In the test position a breaker's front beam hooks onto catch lugs in its panel. This block forms the beam's right end; a mirrored one forms the left. Millimetres: x from the centre line, y back from the truck's face, z from the floor.
- Beam: end face x 225, M6 screws through it at (y, z) 20, 112 and 44, 81, standing out 9.6.
- Lug: 27 long, 16 high, round-ended, centred on z 98. It reaches 8 into the block's outer face and arrives from the rear.
- Lock bar: 7.94 thick, centred on y 63.65, z 85 to 111. It slides out along x to 247, behind the lug.
- Load on the bar: 5.8 kN rearward (8.4 kN from a forced crank x 334/486).
- Room: x up to 248, but 234 below z 73, where the rail is, on whose top the block rides; y 1.9 to 88; z 6 to 130.
- Visible, indoors; 1,500 a year.

The room is the same all along y: wide above the rail, narrow beside it. So the block is a length of extruded 6063-T6 with a stepped section, 22.5 mm thick from z 73 to 124 and 8.5 mm thick from there down to z 8. Turned end for end, the same profile gives the left block. It is sawn to 82 mm, milled, tumbled and powder-coated.

The root under the step has a radius of 0.4 mm, and so ends at x 233.9, clear of the rail's room. With the outer corners' 1 mm it would stand 0.13 mm inside that room at x 234, and the block would ride on the rail's edge.

The lug runs in a groove 16.5 mm high and 9 mm deep, open to the rear. That leaves 0.25 mm above and below and 1 mm at its face. The groove ends at y 31.75, 27.9 mm in front of the lock bar, so the 27 mm lug is held with under 1 mm of play.

The bar passes through an 8.5 mm slot across the groove. If it leans with the whole 5.8 kN on the slot's rear wall inside the groove's floor, 26 x 13.5 mm bear it: 17 MPa on average. But the lug pushes at x 243, 11.25 mm outside the middle of that wall, so the bar tilts and the wall's outer edge takes 1 + 6 x 11.25/13.5 = 6 times as much, 100 MPa. 6063-T6 yields at 160 MPa or more. The bar's play in the slot narrows the contact further, so a forced crank may dent that edge. Behind the slot stand 16 mm of metal.

Two M6 threads, 16 mm deep, hold the block from inside, so no screw shows.

CAD program (CadQuery, mm):

```python
"""Right beam end. Rides on the panel's rail. The panel's catch lug runs into its groove up to the end, and the lock bar shuts the groove behind the lug.

x counts from the beam's end face, 225 from the centre line; y and z count from the truck's face and the floor.
"""

import cadquery as cq

T_SHIELD = 1.9
T_BEAM = 2.28
T_PAWL = 7.94
END_PLAY = 0.1
TRUCK_HALF = 225
BEAM_Z = (8, 156)
BEAM_BACK = 70
BEAM_WEB = BEAM_BACK - T_BEAM
BEAM_END_X, BEAM_END_Z = (233.5, 247.5), (73, 124)
BEAM_END_BACK, BEAM_END_SCREWS = 84, [(20, 112), (44, 81)]
CATCH_Y, CATCH_H, CATCH_DEPTH = 40, 16.5, 9  # the groove for the panel's catch lug, 27 long, 16 high and 8 proud
LOCK_Z = 98
LOCK_H = 26
LOCK_Y = BEAM_WEB - END_PLAY - T_PAWL / 2

(fin, block), (under, top) = [x - TRUCK_HALF for x in BEAM_END_X], BEAM_END_Z

end = (
    cq.Workplane("XZ", origin=(0, T_SHIELD, 0))
    .polyline([(0, BEAM_Z[0]), (fin, BEAM_Z[0]), (fin, under), (block, under), (block, top), (0, top)])
    .close()
    .extrude(T_SHIELD - BEAM_END_BACK)
    .edges("|Y and (not <X) and (>X or <Z)")
    .fillet(1)
    .edges(cq.selectors.NearestToPointSelector((fin, CATCH_Y, under)))
    .fillet(0.4)  # the root under the step clears the rail's edge
)

lock_slot = (
    cq.Workplane("YZ", origin=(0, LOCK_Y, LOCK_Z))
    .slot2D(LOCK_H - 1 + 8.5, 8.5, 90)
    .extrude(block)
)

# the groove runs out through the back
groove_end = BEAM_END_BACK + CATCH_H
groove = (
    cq.Workplane("YZ", origin=(block - CATCH_DEPTH, (CATCH_Y + groove_end) / 2, LOCK_Z))
    .slot2D(groove_end - CATCH_Y + CATCH_H, CATCH_H)
    .extrude(CATCH_DEPTH)
)

screws = cq.Workplane("YZ").pushPoints(BEAM_END_SCREWS).circle(6 / 2).extrude(16)

result = end.cut(lock_slot).cut(groove).cut(screws)
```
